A claw's moving finger is a thin upright strip of card, 1.5 mm thick and 21 mm high. It needs a flat piece that joins it to the servo's horn and stops it from flexing. Datum: servo axis, seen from above, with the finger as mounted.

The strip's middle line runs from (21, -21.5) to (49.4, -31.3) and on to (84.6, -23.8), curved at the bend with 40 mm inside radius. The gripped object is on its +y side. The horn has a 7.2 mm hub and one arm, 18 mm long, pointing 52 degrees to the -y side of x. Your piece is glued under that arm, beside the hub. From the arm's underside down to the servo's covers there is 2.7 mm, and the piece turns over them through 90 degrees. The tip presses with up to 2.1 N. One is wanted.

On its own the strip would see 2.1 N x 64 mm at its root on a modulus of 7.9 mm³: 17 MPa, and it would bend the card the thin way. A flat rib set square to it carries the load on edge.

I cut it by laser from 1.5 mm card, which leaves 1.2 mm above the servo's covers. Its front edge follows the back of the strip, with 41.5 mm radius at the bend, so the two touch along the whole length for glue, and the gripping side stays free.

The most stressed place is near x = 20, where the strip ends and gives no help, and the rib is 6.9 mm deep from the strip's corner to the back edge. There 2.1 N x 65 mm over 11.9 mm³ gives some 11.5 MPa, two thirds of what the bare strip would see. Toward the servo it widens to take the horn. Its edge passes 6.7 mm from the axis, 3 mm clear of the hub, and the outer 11 mm of the horn's arm lies on it. The two corners of the back edge are rounded at 20 mm.

The part in CadQuery (millimetres):

```python
"""Finger rib."""

import math
import cadquery as cq
from cadquery.selectors import NearestToPointSelector

BOARD = 1.5
JAW_START, JAW_HEADING = (21, -21.5), -19  # the moving finger's wall, from the claw's axis
JAW_ROOT, JAW_TIP, JAW_BEND, JAW_R = 30, 36, 31, 40
RIB_EDGE = ((81, -30), (53, -39), (27, -33), (5, -22), (-1, -9), (10, -1), (21, -17))


def step(point, length, angle):
    return point[0] + length * math.cos(math.radians(angle)), point[1] + length * math.sin(math.radians(angle))


def offset_path(path, distance):
    """The path moved to its left, with mitred corners."""
    ways = [(cq.Vector(b) - cq.Vector(a)).normalized() for a, b in zip(path, path[1:])]
    lefts = [cq.Vector(-w.y, w.x) for w in (ways[0], *ways, ways[-1])]
    return [
        (cq.Vector(p) + (a + b) * (distance / (1 + a.dot(b)))).toTuple()[:2]
        for p, a, b in zip(path, lefts, lefts[1:])
    ]


JAW_KNEE = step(JAW_START, JAW_ROOT, JAW_HEADING)
JAW_PATH = (JAW_START, JAW_KNEE, step(JAW_KNEE, JAW_TIP, JAW_HEADING + JAW_BEND))


def make_finger_rib():
    """Runs from the horn along the back of the moving finger."""
    start, knee, tip = offset_path(JAW_PATH, -BOARD / 2)
    outline = [tip, knee, start, offset_path(JAW_PATH, BOARD / 2)[0], *RIB_EDGE[::-1]]
    knee_edge, *back_edges = [NearestToPointSelector((*p, BOARD / 2)) for p in (knee, *RIB_EDGE[1:3])]
    return (
        cq.Workplane("XY")
        .polyline(outline)
        .close()
        .extrude(BOARD)
        .edges("|Z")
        .edges(knee_edge)
        .fillet(JAW_R + BOARD)
        .edges("|Z")
        .edges(back_edges[0] + back_edges[1])
        .fillet(JAW_R / 2)
    )


result = make_finger_rib()
```
